- Landing foot and bumper under the rear right motor of a small quadcopter. It also holds one end of an antenna.
- Datum: the motor's axis at ground level, x outward along the arm, y to the left of that, z up.
- The arm's tip lies from z 3 to 7. It widens from about 9.7 mm at x 0 to 13.2 mm near x 3, and from x 5.6 tapers to a rounded point near x 12.4.
- Two M2 motor screws come up through the arm at (4.24, ±4.24). Their heads are 3.5 mm across and 1.1 high. Two more, at (-4.24, ±4.24), have the same heads right against the arm's underside, and the foot must clear them.
- The antenna's soft jacket, 1.7 mm thick, passes at z 4.7. Its line is 12.8 mm from the motor's axis, measured at -45 degrees to x, and runs square to that direction. It snaps in and out by hand.
- Each foot carries about 1 N at rest; crashes onto concrete are far harder.
- 1,500 a year of this hand.

Injection-moulded PA6 is tough enough to be dragged over concrete, and the other feet share most of the shape, which helps to pay for the moulds.

The foot pushes up over the arm's tip with 0.15 mm of play. A wall of about 1.3 mm wraps the tip up to the arm's top face, so the foot takes the blow before the laminate's edge does. Below the arm is a 1.4 mm floor, held by the two motor screws; no others are needed. Their heads sit in recesses and end 0.5 mm above the ground. The sole slopes outward from its small contact face, and the walls have 1 degree of draft.

A fork 4.6 mm wide reaches out to the antenna. Its seat is 1.8 mm, for the 1.7 mm jacket, under a throat of 1.4 mm, which the soft jacket squeezes through. The mouth opens upward to 2 mm as a lead-in. The seat is an undercut, so the mould needs a side core that slides along the antenna's line to form this groove.

The part in FreeCAD (millimetres):

```python
"""Rear right foot."""

import math

import FreeCAD as App
import Part
from FreeCAD import Vector

ARM_T = 4
ARM_Z = 3
MIDDLE_Z = ARM_Z + ARM_T
M2_CLEAR = 2.2
REACH = 80
MOTOR_PCD = 12  # four M2 on a 12 mm circle
ARM_TIP = [(2.4, 6.6, 2), (5.6, 6.6, 2.3), (14.2, 0, 2.8)]
FOOT_PLAY, FOOT_WALL, FOOT_FLOOR, FOOT_SEAT_D, FOOT_MOUTH, DRAFT = 0.15, 1.35, 1.4, 4.4, 0.8, 1
FOOT_TONGUE = [(-4.8, 2, 1.6), (-1.2, 3, 1), (FOOT_MOUTH, 6, 0.5), (FOOT_MOUTH, 10), (18, 10)]
SOLE, SOLE_SPREAD = [(-4.3, 2), (1, 3.4), (6.5, 0.8)], 3  # about a point SOLE_X outside the axis
SOLE_X, SOLE_RAMP = 2, (-0.8, 3.9)  # the sole rises inward to the floor of the screws' recesses
FORK_W, FORK_OUT, FORK_REACH, FORK_Z = 4.6, 1.7, 15, 2.4
FORK_SEAT, FORK_THROAT, FORK_MOUTH = 1.8, 1.4, 2  # the antenna's soft jacket squeezes through the throat
DIPOLE_AT = (69.4, 4.7)


def both_flanks(half):
    """A closed outline from its half on +y."""
    return [*half, *((c[0], -c[1], *c[2:]) for c in reversed(half) if c[1])]


def outline(corners, grow=0, z=0):
    """A wire through the corners at height z, each rounded by its radius; grow moves its edges outward."""
    spots = [Vector(c[0], c[1], z) for c in corners]
    hand = math.copysign(1, sum(a.cross(b).z for a, b in zip(spots, spots[1:] + spots[:1])))
    bends = []
    for k, corner in enumerate(corners):
        into = (spots[k] - spots[k - 1]).normalize()
        out = (spots[(k + 1) % len(spots)] - spots[k]).normalize()
        turn = math.atan2(into.cross(out).z, into.dot(out))
        tip = spots[k] + Vector((into + out).y, -(into + out).x, 0) * (hand * grow / (1 + into.dot(out)))
        radius = max(corner[2] + grow * math.copysign(1, turn * hand), 0) if len(corner) > 2 else 0
        leg = radius * math.tan(abs(turn) / 2)
        crown = tip + (out - into).normalize() * (radius / math.cos(turn / 2) - radius) if leg > 1e-6 else None
        bends.append((tip - into * leg, crown, tip + out * leg, out))
    edges = []
    for (start, crown, end, out), following in zip(bends, bends[1:] + bends[:1]):
        if crown is not None:
            edges.append(Part.Arc(start, crown, end).toShape())
        assert (following[0] - end).dot(out) > -1e-6, f"radii overlap at {end}"
        if (following[0] - end).Length > 1e-6:
            edges.append(Part.LineSegment(end, following[0]).toShape())
    return Part.Wire(edges)


def prism(wire, height):
    return Part.Face(wire).extrude(Vector(0, 0, height))


def crosswise(points):
    """A prism right across the foot, from its outline in x and z."""
    corners = [Vector(x, -10, z) for x, z in points]
    return Part.Face(Part.makePolygon(corners + corners[:1])).extrude(Vector(0, 20, 0))


def polar(radius, angle):
    return radius * math.cos(math.radians(angle)), radius * math.sin(math.radians(angle))


def lean(height):
    return height * math.tan(math.radians(DRAFT))


MOTOR_HOLES = [polar(MOTOR_PCD / 2, angle) for angle in (45, -45, 135, -135)]


def foot_section(z, grow):
    """The arm's tip, grown, at a height of the foot."""
    return outline(both_flanks([(-8, ARM_TIP[0][1]), *ARM_TIP[1:]]), grow, z)


def make_slot(x, y, radius, height):
    """A slot along x, its ends centred on -x and x."""
    return Part.Face(Part.Wire([
        Part.LineSegment(Vector(-x, y - radius, 0), Vector(x, y - radius, 0)).toShape(),
        Part.Arc(Vector(x, y - radius, 0), Vector(x + radius, y, 0), Vector(x, y + radius, 0)).toShape(),
        Part.LineSegment(Vector(x, y + radius, 0), Vector(-x, y + radius, 0)).toShape(),
        Part.Arc(Vector(-x, y + radius, 0), Vector(-x - radius, y, 0), Vector(-x, y - radius, 0)).toShape(),
    ])).extrude(Vector(0, 0, height))


def make_front_foot():
    rim = FOOT_PLAY + FOOT_WALL
    sole = both_flanks(SOLE)
    foot = Part.makeLoft([foot_section(0, rim - lean(MIDDLE_Z)), foot_section(MIDDLE_Z, rim)], True, True)
    spread = 1 + (SOLE_SPREAD - 1) * MIDDLE_Z / ARM_Z
    foot = foot.common(Part.makeLoft([outline([(SOLE_X + x * f, y * f) for x, y in sole], z=z) for z, f in ((0, 1), (MIDDLE_Z, spread))], True, True))
    foot = foot.cut(Part.makeLoft([foot_section(ARM_Z, FOOT_PLAY), foot_section(MIDDLE_Z, FOOT_PLAY + lean(ARM_T))], True, True))
    foot = foot.common(prism(outline(both_flanks(FOOT_TONGUE)), MIDDLE_Z))
    foot = foot.cut(crosswise([(-8, ARM_Z), (FOOT_MOUTH, ARM_Z), (FOOT_MOUTH + 0.4, MIDDLE_Z), (-8, MIDDLE_Z)]))
    floor = ARM_Z - FOOT_FLOOR
    foot = foot.cut(crosswise([(-8, 0), (SOLE_RAMP[1], 0), (SOLE_RAMP[0], floor), (-8, floor)]))
    for x, y in MOTOR_HOLES[:2]:
        foot = foot.cut(make_slot(x, y, FOOT_SEAT_D / 2, floor))
        foot = foot.cut(Part.makeCylinder(M2_CLEAR / 2, ARM_Z, Vector(x, y, 0)))
    return foot.removeSplitter()


FORK_TURN = -45  # on the left foot, which is mirrored at the end: x along the antenna, y out to it
FORK_SLOT_Y = DIPOLE_AT[0] - REACH / math.sqrt(2)


def make_rear_left_foot():
    """A front foot with a fork that carries the end of the receiver's antenna."""
    near = FORK_SLOT_Y - 4.5
    block = [(FORK_OUT - FORK_W / 2, near), (FORK_OUT + FORK_W / 2, near), (FORK_OUT + FORK_W / 2, FORK_REACH, 0.6), (FORK_OUT - FORK_W / 2, FORK_REACH, 0.6)]
    fork = Part.makeLoft([outline(block, -lean(MIDDLE_Z - FORK_Z), FORK_Z), outline(block, z=MIDDLE_Z)], True, True)

    # the round seat, open to the top through the throat
    seat = Vector(-10, FORK_SLOT_Y, DIPOLE_AT[1])
    throat_z = math.sqrt((FORK_SEAT / 2) ** 2 - (FORK_THROAT / 2) ** 2)
    half = [(FORK_THROAT / 2, throat_z), (FORK_THROAT / 2, FORK_SEAT / 2), (FORK_MOUTH / 2, MIDDLE_Z - DIPOLE_AT[1])]
    lead_in = [seat + Vector(0, y, z) for y, z in [*half, *((-y, z) for y, z in reversed(half))]]
    bottom = Part.Arc(lead_in[-1], seat - Vector(0, 0, FORK_SEAT / 2), lead_in[0]).toShape()
    slot = Part.Face(Part.Wire([*Part.makePolygon(lead_in).Edges, bottom]))
    fork = fork.cut(slot.extrude(Vector(20, 0, 0)))

    fork = fork.rotated(Vector(0, 0, 0), Vector(0, 0, 1), FORK_TURN)
    fork = fork.cut(prism(foot_section(0, FOOT_PLAY + FOOT_WALL / 2), MIDDLE_Z))
    return make_front_foot().fuse(fork).removeSplitter()


result = make_rear_left_foot().mirror(Vector(0, 0, 0), Vector(0, 1, 0))
Part.show(result)
```
